Please design the back closure for a tilted touchscreen. Datum: middle of the glass's lower edge; x across, y up the glass, z out of its face, all in mm.

The screen's surround is open behind, 161 wide inside, with an arched top at y = 134 and its rear edge at z = −12. It offers screw bosses, 4.6 wide and ending at z = −10, at (±70, 11.5) and (±38, 119), for 2.2 mm screws. The display's controller, 90 × 40 centred on y = 72, reaches back to z = −13.2. The leads leave past the lower edge at x = 0, y = 8.

Behind lies the case: a flat support at z = −19, x ±31, y 29 to 104, through which two 2.9 mm screws come at (±22, 99). Below the support the case climbs towards the glass, to z = −12 at y = 10, and its top edge goes on to −6 at y = −18. A shove on the screen puts 28 N backwards on each upper boss. Ethanol wipes; 1,000 a year.

A flat cover inside the surround would hit the controller, and would hang 7 mm clear of the case. One bulge solves both: 120 × 76 mm and 7 mm deep, it clears the controller by 3.8 mm and lands on the support at z = −19. Its flanks slope 35°, which also frees it from the mould.

The piece is PC-ABS, injection moulded, 2 mm thick, and parted along its inner face. It leaves about 0.4 mm to the surround at the sides and the top. The foot bends to follow the case's edge with a 0.2 mm gap, and its lower edge is hollowed in an arc to let the leads by. The bend starts at y = 10.5, while the lower bosses reach down to y = 9.2. A plain foot would run 0.3 mm into them there, which would keep the cover from seating and use up the gap to the case. So each lower hole has a flat 6 mm across, sunk into the inner face to z = −10; it leaves at least 1.5 mm of wall.

Each upper screw sits 5 mm from the bulge's edge. 28 N × 5 mm on a strip 20 mm wide gives about 10 MPa, which is low for this plastic. Two 6 mm posts inside the bulge take the screws from the case.

The model, in CadQuery:

```python
"""Screen cover. Closes the surround from behind, sits on the pedestal, and follows the seam at its foot"""

import math
import cadquery as cq

WALL = 3
DRAFT = 1
ROOT_R = WALL / 4
SEAM = (105.5, -199.5, 52.5, 19, 114.5, 0.56)
TILT = math.radians(28)
SCREEN = cq.Plane((0, 1, 119.5), (1, 0, 0), (0, -math.sin(TILT), math.cos(TILT)))  # origin: lower edge of the glass
SLAB_HALF, SLAB_TOP, SLAB_SHOULDER, SLAB_R, SLAB_T = 84.5, 138, 128, 24, 12
SLAB_WALL = 4
COVER_T, BULGE, BULGE_Y = 2, (120, 76, 7), 76
COVER_SCREWS = [(s * x, y) for x, y in ((70, 11.5), (38, 119)) for s in (-1, 1)]
PEDESTAL_SCREWS = [(-22, 99), (22, 99)]
FLAT_D = 6  # seats the lower bosses, which reach past the bend of the foot


def post(at, way, d, length, draft=DRAFT):
    """A drafted pin that widens from the point at, up or down."""
    return cq.Solid.makeCone(
        d / 2, d / 2 + length * math.tan(math.radians(draft)), length, cq.Vector(*at), cq.Vector(0, 0, way)
    )


def bulge_edges(z):
    """Selects the edges of the bulge that lie at height z."""
    x, y = BULGE[0] / 2 + 1, BULGE[1] / 2 + 1
    return cq.selectors.BoxSelector((-x, BULGE_Y - y, z - 0.1), (x, BULGE_Y + y, z + 0.1))


def slab_outline(less, depth):
    x, y = SLAB_HALF - less, SLAB_SHOULDER - less
    return (
        cq.Workplane("XY")
        .moveTo(-x, y)
        .lineTo(-x, -55)
        .lineTo(x, -55)
        .lineTo(x, y)
        .threePointArc((0, SLAB_TOP - less), (-x, y))
        .close()
        .extrude(-depth)
        .edges("|Z")
        .edges(">Y")
        .fillet(SLAB_R - less)
    )


# the seam in the frame of the screen, with a gap of 0.2
_, y0, z0, y1, z1, _ = SEAM
start = SCREEN.toLocalCoords(cq.Vector(0, y0, z0))
end = SCREEN.toLocalCoords(cq.Vector(0, y1, z1))
slope = (end.z - start.z) / (end.y - start.y)
seam_z = end.z - slope * end.y + 0.2 * math.hypot(1, slope)  # height at y = 0
knee, toe = ((-SLAB_T - seam_z) / slope, -SLAB_T), (-18, seam_z - 18 * slope)
back, floor = [toe, knee, (SLAB_TOP, -SLAB_T)], -SLAB_T - BULGE[2]

outline = slab_outline(SLAB_WALL + 0.5, 20).cut(
    cq.Workplane("XY", origin=(0, -95, 0)).circle(103).extrude(-20)
)
cover = (
    cq.Workplane("YZ")
    .polyline(back + [(y, z + COVER_T) for y, z in back[::-1]])
    .close()
    .extrude(SLAB_HALF, both=True)
    .intersect(outline)
)

for wall in (0, COVER_T):
    profile = cq.Sketch().rect(BULGE[0] - wall, BULGE[1] - wall).vertices().fillet(14 - wall / 2)
    bulge = (
        cq.Workplane(cq.Plane((0, BULGE_Y, wall - SLAB_T), (1, 0, 0), (0, 0, -1)))
        .placeSketch(profile)
        .extrude(BULGE[2], taper=35)
    )
    cover = cover.cut(bulge) if wall else cover.union(bulge)
    cover = cover.edges(bulge_edges(wall - SLAB_T)).fillet(0.5 * COVER_T + wall)
    cover = cover.edges(bulge_edges(floor + wall)).fillet(1.5 * COVER_T - wall)

for x, y in PEDESTAL_SCREWS:
    cover = cover.union(cq.Workplane(obj=post((x, y, floor + 9.5), -1, 6, 9)))
    root = cq.selectors.BoxSelector(
        (x - 4, y - 4, floor + COVER_T - 0.1), (x + 4, y + 4, floor + COVER_T + 0.1)
    )
    cover = cover.edges(root).fillet(ROOT_R)
for x, y in PEDESTAL_SCREWS:
    cover = cover.cut(cq.Workplane(obj=post((x, y, floor), 1, 2.3, 8, -0.5)))

flats = cq.Workplane("XY", origin=(0, 0, COVER_T - SLAB_T)).pushPoints(COVER_SCREWS[:2]).circle(FLAT_D / 2)
cover = cover.cut(flats.extrude(COVER_T))
cover = cover.cut(cq.Workplane("XY").pushPoints(COVER_SCREWS).circle(1.25).extrude(-20))

result = cover
```
